A round brake connector has to be mounted on an oblong seat on a motor's housing. This part joins the two.

- Seat: 44 × 24 mm, four M3 threads at 37 × 18, with a flat gasket on it and an open well beneath.
- Connector: axis on the seat's long centre line, 10 mm from its middle. A threaded M12 × 1 body passes through, with one flat 5.5 mm from its axis, on the side toward the seat's middle. A shoulder 15.6 mm across, with a 1 mm O-ring under it, sits on top; the thread ends 5 mm below the shoulder, and a 2 mm thin nut tightens from below.
- The plug locks by a hand twist, many times over the motor's life, and the connector must not turn.
- Splashed with coolant; IP67.
- 20,000 a year.

The job is a flat adaptor, so it is pierced and blanked from 1.5 mm DC01 in one strip die, tumbled and painted against the coolant. At that thickness the thin nut still finds thread beneath it. Whether the plate presses the gasket tight between screws 37 mm apart is to be tested.

The outline matches the 44 × 24 seat, with four 3.2 mm holes.

The connector's hole is 12.2 mm across, but not fully round: a flat stands 5.6 mm from its centre, 0.1 mm off the connector's own flat. The twist of the plug goes into that edge and not into the nut's friction, so the connector can turn a few degrees at most and does not wind up its leads.

The surface round the hole stays plain, because the O-ring seals on it.

The part in FreeCAD (millimetres):

```python
"""Connector plate."""

import FreeCAD as App
import Part
from FreeCAD import Vector

BRAKE_PAD = (44, 24)
BRAKE_PAD_HOLES = (37, 18)
BRAKE_SOCKET_X = -10
SOCKET_PLATE_T = 1.5
SOCKET_BODY = 12
SOCKET_FLAT = 5.5


def corners(w, h):
    return [(sx * w / 2, sy * h / 2) for sx, sy in ((1, 1), (-1, 1), (-1, -1), (1, -1))]


def seat_plate(size, holes, window, thick, at=(0, 0)):
    plate = Part.makeBox(size[0], size[1], thick, Vector(-size[0] / 2, -size[1] / 2, 0))
    upright = [e for e in plate.Edges if abs(e.CenterOfMass.z - thick / 2) < 1e-6]
    plate = plate.makeFillet(2.5, upright)
    cutters = [Part.makeCylinder(1.6, thick + 2, Vector(x, y, -1)) for x, y in corners(*holes)]
    cutters.append(Part.makeCylinder(window / 2, thick + 2, Vector(at[0], at[1], -1)))
    return plate.cut(cutters)


plate = seat_plate(BRAKE_PAD, BRAKE_PAD_HOLES, SOCKET_BODY + 0.2, SOCKET_PLATE_T, (BRAKE_SOCKET_X, 0))
# the flat takes the bayonet's twist
flat = Part.makeBox(1, SOCKET_BODY, SOCKET_PLATE_T,
                    Vector(BRAKE_SOCKET_X + SOCKET_FLAT + 0.1, -SOCKET_BODY / 2, 0))

result = plate.fuse(flat).removeSplitter()
Part.show(result)
```
